This is the visible outer half of a toy excavator's right track frame. It closes the frame and holds the outer ends of eleven rollers. Measure depth outwards from the belt's middle, x rearwards from the track's centre, z from the ground.

Roller journals are 3 mm, from a shoulder at depth 12.0 to 15.6. Eight lie at z 11.5, 9 mm either side of x -54.5, -17.5, 19.5 and 56.5. Three lie at x -56, 0 and 56, z 53.2, 54.5 and 53.2; these lean a little until caught. A roller may carry 12 N.

The idler's tongue, 9 mm high and 10 mm to each side, slides along z 31 with a 10.5 mm spring behind it. Its collar, 14 mm to each side, may pull forwards on the frame with 27 N. The idler fork comes back to x -70. The sprocket's rim, radius 24.5 at x 99.5, is 11.5 deep; its cover, radius 17.5, stands out further. The belt's inner faces are at z 6.5 and, mid-track, 59.5; its edge is at 19. The inner half has two bosses for 2.6 mm tapping screws at x -14 and 44, z 33, ending 7.5 mm short of the middle. It also has the spring's whole seat, a rib that reaches 5.3 mm past the middle into this half at x -22 to -19.7, z 25.4 to 43.6. We make 20,000 a year, for sandy use.

I make it a shallow ABS box, open towards the belt's middle, with 2 mm walls, 1.5 mm where the outside panel is recessed. Its face lies at depth 17, inside the belt's edge. Plates reach down and up from the box to the rollers, and the mould parts behind them at 13.5.

Each roller runs in a blind socket, 3.2 mm at its bottom, that starts at 12.3. The three upper sockets open in 1 mm funnels, because those rollers lean when this half goes on.

The front wall is slotted for the tongue and stops its collar. Two ribs inside guide the tongue and cradle the spring.

For the screws, two towers run from the face across the middle and end round the tips of the other half's bosses. The heads sink deep inside, and ordinary 8 mm screws reach. Step blocks, rivets and a recessed panel give the outside the look of a full-size frame and need no further tool movement.

The part in FreeCAD (millimetres):

```python
"""Outer frame right. x runs rearwards from the track's centre, y up from the ground.

Drawn with its depth along z and mirrored at the end, so the outer face comes to z = -17.
"""

import math
import FreeCAD as App
import Part
from FreeCAD import Vector

WALL = 2.0
DRAFT, RIB_DRAFT = 1.0, 0.6
BOSS_D, PILOT_L, CLEAR_D, HEAD_ROOM_D, TOWER_D = 5.6, 7.5, 2.8, 5.6, 8.4  # for 2.6 tapping screws
WHEEL_X = 99.5
WHEEL_Z = 31.0
WHEEL_R = 24.5
BELT_ARCH = 4.0
GROUSER_H = 6.5
FRAME = [(-70, 23), (74.3, 23), (74.3, 46), (-70, 46)]
FRAME_FACE = [(-70, 23), (77, 23), (77, 43), (74.3, 46), (-70, 46)]
FRAME_HALF, FRAME_PART = 17.0, 13.5
BOGIE_X, BOGIE_HALF, CARRIER_X = (-54.5, -17.5, 19.5, 56.5), 9.0, (-56.0, 0.0, 56.0)
STEP_BLOCKS = ((-47, -13), (9, 43))
ROLLER_R = 5.0
JOURNAL_D = 3.0
JOURNAL_END = 15.6
ROLLER_SEAT = 12.3
FUNNEL = 1.0  # the inner frame's upper sockets are shorter, so the outer frame catches those rollers' points in funnels
FRAME_SCREWS = [(-14, 33), (44, 33)]
FORK_RANGE = (-6.0, 2.5)  # forward it stretches the belt and takes up 1.3% of set, back it lets the belt off
TONGUE_END, TONGUE_H, TONGUE_HALF, SPRING_SEAT = -42.0, 9.0, 10.0, -22.0
RECOIL = {"outer": 10.5}


def towards(angle, length=1.0, start=(0, 0)):
    return start[0] + length * math.cos(math.radians(angle)), start[1] + length * math.sin(math.radians(angle))


def bearing(start, end):
    return math.degrees(math.atan2(end[1] - start[1], end[0] - start[0]))


def rect(x0, x1, y0, y1, radius=0.0):
    return [(x0, y0, radius), (x1, y0, radius), (x1, y1, radius), (x0, y1, radius)]


def bar(middle, length, width, angle):
    return [towards(angle + 90, b * width / 2, towards(angle, a * length / 2, middle)) for a, b in ((-1, -1), (1, -1), (1, 1), (-1, 1))]


def around(*discs):
    """Corners of the outline that wraps discs (x, y, r) anticlockwise; (x, y, 0, r) is a corner with a fillet."""
    ways = [bearing(a, b) + math.degrees(math.asin((a[2] - b[2]) / math.dist(a[:2], b[:2]))) for a, b in zip(discs, discs[1:] + discs[:1])]
    corners = []
    for k, (x, y, r, *blend) in enumerate(discs):
        if not r:
            corners.append((x, y, *blend))
            continue
        sweep = (ways[k] - ways[k - 1]) % 360
        parts = math.ceil(sweep / 120)
        reach = r / math.cos(math.radians(sweep / parts / 2))
        corners += [(*towards(ways[k - 1] - 90 + (m + 0.5) * sweep / parts, reach, (x, y)), r) for m in range(parts)]
    return corners


def directions(points, k):
    """The ways in which an outline comes to its corner k and leaves it."""
    come = (points[k] - points[k - 1]).normalize()
    go = (points[(k + 1) % len(points)] - points[k]).normalize()
    return come, go


def outline(corners, z):
    """The face through corners (x, y) or (x, y, fillet) at height z."""
    points, arcs, edges = [Vector(c[0], c[1], z) for c in corners], [], []
    for k, corner in enumerate(corners):
        come, go = directions(points, k)
        turn = math.atan2(come.cross(go).Length, come.dot(go))
        radius = corner[2] if len(corner) > 2 else 0
        leg = radius * math.tan(turn / 2)
        middle = points[k] + (go - come).normalize() * (radius * (1 / math.cos(turn / 2) - 1))
        arcs.append((points[k] - come * leg, middle, points[k] + go * leg))
    for (start, middle, end), following in zip(arcs, arcs[1:] + arcs[:1]):
        if (start - end).Length > 1e-6:
            edges.append(Part.Arc(start, middle, end).toShape())
        if (end - following[0]).Length > 1e-6:
            edges.append(Part.LineSegment(end, following[0]).toShape())
    return Part.Face(Part.Wire(edges))


def prism(corners, z0, z1):
    """An outline extruded from z0 to z1."""
    return outline(corners, z0).extrude(Vector(0, 0, z1 - z0))


def shrunk(corners, inset, z):
    """The sharp corners of an anticlockwise outline, drawn inset further in."""
    points, tips = [Vector(c[0], c[1], z) for c in corners], []
    for k, point in enumerate(points):
        come, go = directions(points, k)
        tips.append(point + Vector(0, 0, 1).cross(come + go) * (inset / (1 + come.dot(go))))
    return tips


def pad(corners, z0, z1, draft=DRAFT, inset=0.0, edge=0.0):
    """A sharp-cornered block from z0 to z1, narrowing by its draft, its far edge rounded."""
    near = shrunk(corners, inset, z0)
    far = shrunk(corners, inset + abs(z1 - z0) * math.tan(math.radians(draft)), z1)
    sides = [[near[k - 1], near[k], far[k], far[k - 1]] for k in range(len(near))]
    shell = Part.Shell([Part.Face(Part.makePolygon(loop + loop[:1])) for loop in [near, far] + sides])
    if shell.Volume < 0:  # its faces point inwards
        shell.reverse()
    body = Part.Solid(shell)
    if edge:
        rounded = body.makeFillet(edge, [e for e in body.Edges if abs(e.CenterOfMass.z - z1) < 0.01])
        body = Part.Solid(rounded.Shells[0])
    return body


def boss(places, d, z0, z1, draft=RIB_DRAFT, edge=0.0):
    """Round pads, d across at z0 and narrowing toward z1; the edge is a chamfer."""
    height = abs(z1 - z0)
    way = Vector(0, 0, 1 if z1 > z0 else -1)
    bodies = []
    for x, y in places:
        if draft:
            body = Part.makeCone(d / 2, d / 2 - height * math.tan(math.radians(draft)), height, Vector(x, y, z0), way)
        else:
            body = Part.makeCylinder(d / 2, height, Vector(x, y, z0), way)
        if edge:
            body = body.makeChamfer(edge, [e for e in body.Edges if abs(e.CenterOfMass.z - z1) < 0.01])
        bodies.append(body)
    return bodies


def flared(d, height, draft=RIB_DRAFT):
    """The size at the root of a pad that is d at its tip."""
    return d + 2 * height * math.tan(math.radians(draft))


def lead_in(places, d, z, way, size=0.4):
    """A chamfer at the mouth of a hole that runs from z along way."""
    return boss(places, d + 2 * size, z, z + way * (size + 0.1), 45)


ARCH_R = (WHEEL_X**2 + BELT_ARCH**2) / (2 * BELT_ARCH)
ROLLERS = [(x + s * BOGIE_HALF, GROUSER_H + ROLLER_R + 0.02) for x in BOGIE_X for s in (-1, 1)]
CARRIERS = [(x, WHEEL_Z + BELT_ARCH - ARCH_R + math.sqrt((ARCH_R + WHEEL_R - ROLLER_R - 0.02) ** 2 - x * x)) for x in CARRIER_X]


def screw_seat(ceiling):
    """How far beyond the seam the head of such a screw bears."""
    return ceiling - PILOT_L - WALL


def screw_towers(frame, places, ceiling, face):
    """Towers from the outer face across the seam, which sink the screws' heads."""
    seat = -screw_seat(ceiling)
    frame = frame.fuse(boss(places, flared(TOWER_D, ceiling - seat), ceiling + 0.1, seat - WALL - 1)).removeSplitter()
    frame = frame.cut(boss(places, flared(HEAD_ROOM_D, face - seat), face, seat))
    frame = frame.cut(boss(places, CLEAR_D, seat, seat - WALL, 0))
    return frame.cut(boss(places, BOSS_D + 0.2, seat - WALL, seat - WALL - 1, 0))


def track_frame():
    """Half a track frame, open toward z = 0."""
    ceiling, plate = FRAME_HALF - WALL, FRAME_PART + WALL
    front, top, low = FRAME[0][0], FRAME[-1][1], FRAME[0][1]
    guide, cradle = TONGUE_END + FORK_RANGE[0] - 3, SPRING_SEAT - 12
    sockets = [(ROLLERS, JOURNAL_END, 0.5), (CARRIERS, JOURNAL_END, FUNNEL)]  # places, end, lead-in

    frame = pad(FRAME, FRAME_PART, 0, RIB_DRAFT)
    frame = frame.fuse(pad(FRAME_FACE, FRAME_PART, FRAME_HALF, edge=0.8)).removeSplitter()
    for x in BOGIE_X:
        z = ROLLERS[0][1]
        bogie = around((x - BOGIE_HALF, z, 4.6), (x, z - 1.5, 0, 3), (x + BOGIE_HALF, z, 4.6), (x + 7.5, low + 1, 0), (x - 7.5, low + 1, 0))
        frame = frame.fuse(prism(bogie, FRAME_PART, plate)).removeSplitter()
        frame = frame.fuse([prism(bar((x + s * 7.4, 18), 11, 1.6, 90 + s * 17), plate, plate + 0.8) for s in (-1, 1)]).removeSplitter()
        frame = frame.fuse(prism(bar((x, 20), 13, 1.4, 0), plate, plate + 0.5)).removeSplitter()  # cross bar
    for x, z in CARRIERS:
        bracket = around((x, z, 4.6), (x - 4.6, top + 3.5, 0, 1), (x - 8, top + 3, 0, 1.5), (x - 10, top - 1, 0), (x + 10, top - 1, 0), (x + 8, top + 3, 0, 1.5), (x + 4.6, top + 3.5, 0, 1))
        frame = frame.fuse(prism(bracket, FRAME_PART, plate + 0.5)).removeSplitter()
    for x0, x1 in STEP_BLOCKS:
        block = [(x0 + 2, top - 1), (x1, top - 1), (x1, top + 8.5, 1.5), (x0, top + 8.5, 1.5)]
        frame = frame.fuse(prism(block, FRAME_PART, plate - 0.4)).removeSplitter()
        frame = frame.fuse(prism([(x1 - 15, top + 0.5), (x1 - 3, top + 0.5), (x1 - 8, top + 7)], plate - 0.4, plate + 0.3)).removeSplitter()
        frame = frame.fuse(prism(rect(x1 - 18.5, x1 - 17.2, top + 0.5, top + 8), plate - 0.4, plate + 0.3)).removeSplitter()  # rib
        frame = frame.fuse(prism(rect(x0 + 2, x1 - 6, top + 8.3, top + 10.5, 0.6), FRAME_PART, plate + 0.3)).removeSplitter()  # tread
    for places, end, _ in sockets:
        frame = frame.fuse(boss(places, 6.4, FRAME_PART, end + 1.3, 3, edge=0.6)).removeSplitter()
    frame = frame.cut(pad(FRAME, 0, ceiling, inset=WALL - 0.1))
    for places, end, mouth in sockets:
        bore = flared(JOURNAL_D + 0.2, end - ROLLER_SEAT, 0.5)
        frame = frame.fuse(boss(places, max(5.4, 4.4 + 2 * mouth), FRAME_PART, ROLLER_SEAT)).removeSplitter()
        frame = frame.cut(boss(places, bore, ROLLER_SEAT, end + 0.2, 0.5))
        frame = frame.cut(lead_in(places, bore, ROLLER_SEAT, 1, mouth))

    # guide and cradle for the fork and its spring
    for x in (guide, cradle):
        frame = frame.fuse(pad(rect(x, x + 1.5, low + 1, top - 1), ceiling + 0.1, 0, RIB_DRAFT)).removeSplitter()
    frame = frame.cut(pad(rect(front - 1, guide + 3, WHEEL_Z - TONGUE_H / 2 - 0.2, WHEEL_Z + TONGUE_H / 2 + 0.2), 0, TONGUE_HALF + 0.2, RIB_DRAFT))
    frame = frame.cut(Part.makeCylinder((RECOIL["outer"] + 0.5) / 2, 4, Vector(cradle - 1, WHEEL_Z, 0), Vector(1, 0, 0)))

    frame = screw_towers(frame, FRAME_SCREWS, ceiling, FRAME_HALF)
    frame = frame.cut(prism([(-62, 25.5), (70, 25.5), (70, 27), (66, 37), (-60, 37, 3)], FRAME_HALF, FRAME_HALF - 0.5))
    frame = frame.fuse(boss([(-60 + 9 * k, 39.2) for k in range(15)] + [(-64.5, 32)], 1.5, FRAME_HALF, FRAME_HALF + 0.5, 15))  # rivets
    frame = frame.fuse(prism(rect(front + 0.9, front + 2.6, low + 1, top - 1), FRAME_HALF, FRAME_HALF + 0.6))
    return frame.removeSplitter()


part = track_frame()

result = part.mirror(Vector(0, 0, 0), Vector(0, 0, 1))
Part.show(result)
```
